- Seals two identical hose coupling halves, face to face; each half carries one such seal.
- Datum: the plane where the metal faces meet, z outward, mm.
- Groove in the coupling: radius 28.8 to 35.3, floor at z −6.3. The inner wall ends at z −2.3 and is undercut to radius 28.0 over the lowest 2. The outer wall ends at −0.3.
- The opposite seal presses back at z 0.
- Water inside at 1.6 MPa, 2.4 at proof; also tight at low pressure.
- The halves slide over each other through about 100° as they close.
- It must stay in when uncoupled and dragged, and be changed by hand.
- −30 to +50 °C, foam, salt water, grit.
- 9,000 a year.

Tightness at both low and high pressure calls for a lip rather than a solid ring. The lip stands 1.2 mm proud, so two lips touch before the metal does. A slot below it opens toward the water, which then presses the lip outward harder as pressure rises. The lip overhangs 4 mm and thickens toward its root, and its rounded edges slide over the other seal as the coupling turns.

Only the lip flexes. The outer rim stands 0.2 mm proud and the body fills the groove down to its floor.

To hold it without glue, a bead at the foot snaps into the undercut. The bead is moulded 0.8 mm smaller in radius than its seat, so the ring is stretched in place and grips, yet can be levered out.

I compression mould it in nitrile, which bears water and foam, with the mould's parting line away from the lip. Sealing at −30 °C has to be tested.

The part in CadQuery (millimetres):

```python
"""Outlet face seal. The lip stands well proud and flexes; the outer rim stands only slightly proud."""

import cadquery as cq

HEAD = 37.3  # Storz 65 face
SPIGOT_FRONT = 0.3
HEAD_WALL = 2
SEAL_W, SEAL_PROUD, SEAL_RIM, LIP_DROP = 6.5, 1.2, 0.2, 2
SEAL_DEPTH, BEAD, BEAD_H, SEAL_STRETCH = 6, 0.8, 2, 0.8  # the seal's bead is stretched into an undercut


def seal_groove(head):
    """Its inner and outer radius, and the heights of its floor and inner lip."""
    return head - HEAD_WALL - SEAL_W, head - HEAD_WALL, -SPIGOT_FRONT - SEAL_DEPTH, -SPIGOT_FRONT - LIP_DROP


inner, outer, floor, lip = seal_groove(HEAD)
bead = inner - BEAD - SEAL_STRETCH
section = (
    cq.Sketch()
    .polygon([
        (bead, floor), (outer + 0.1, floor), (outer + 0.1, SEAL_RIM), (outer - 2.5, SEAL_RIM), (inner + 1, SEAL_PROUD), (inner, SEAL_PROUD),
        (inner, 0), (outer - 2.5, -1.5), (outer - 2.5, lip - 0.4), (inner - SEAL_STRETCH, lip - 1), (inner - SEAL_STRETCH, floor + BEAD_H),
        (bead, floor + BEAD_H), (bead, floor),
    ])
    .vertices(">Y")
    .fillet(0.5)
    .reset()
)
seal = cq.Workplane("XZ").placeSketch(section).revolve(360, (0, 0, 0), (0, 1, 0))

result = seal
```
